The filler of a flying water tank needs a seal under its screw cap. The neck ends in a flat rim, 72 mm inside and 86 mm outside. The cap has an M90 x 3 thread, and above it a flat-roofed recess 91 mm across and 5 mm high. An air valve sits in the middle of the roof and must stay open to the tank.

The seal should stay in the cap when the cap is off, since renters lose loose parts. They close it by hand, with wet gloves, many times a day. It holds back sloshing water with detergent; there is no pressure beyond that. One per drone, 100 a year.

Two flat faces and almost no pressure call for a flat ring. EPDM stands water and detergent. Laser cutting it from sheet needs no die, which 100 a year would hardly repay.

The ring is 2 mm thick. Pressing it by 0.4 mm, a fifth, would take only 0.4 / 3 of a turn after first contact, but too much force. With a modulus of about 4 MPa, the rim's 1737 mm² need 4 x 0.2 x 1737 = 1390 N; with friction of 0.15 at seal and thread, on radii of 40 and 44 mm, that is about 18 N m. A hand in a wet glove gives some 5 N m. This presses the ring with about 390 N, or 0.2 MPa, and by about 0.1 mm. Sloshing water makes less than 0.01 MPa, so a ring closed by hand seals.

The outside is 91.08 mm, slightly over the recess. Laser-cut rubber varies by a few tenths, so this fit alone may not hold the ring. The cap's thread does: it is only 86.8 mm wide inside its crests, and the ring, bent past it by hand, stays behind it without glue and can be changed. The 72 mm bore matches the neck: the whole rim seals, no rubber hangs into the filler, and the air valve stays free.

CAD program (FreeCAD, mm):

```python
"""Cap gasket."""

import FreeCAD as App
import Part
from FreeCAD import Vector

NECK_THREAD = 90  # M90 x 3
NECK_BORE = 72
GASKET_T = 2


def tube(d, wall, length):
    outer = Part.makeCylinder(d / 2, length)
    inner = Part.makeCylinder(d / 2 - wall, length)
    return outer.cut(inner)


bore = NECK_BORE
d = NECK_THREAD + 1.08
height = GASKET_T

result = tube(d, (d - bore) / 2, height)
Part.show(result)
```
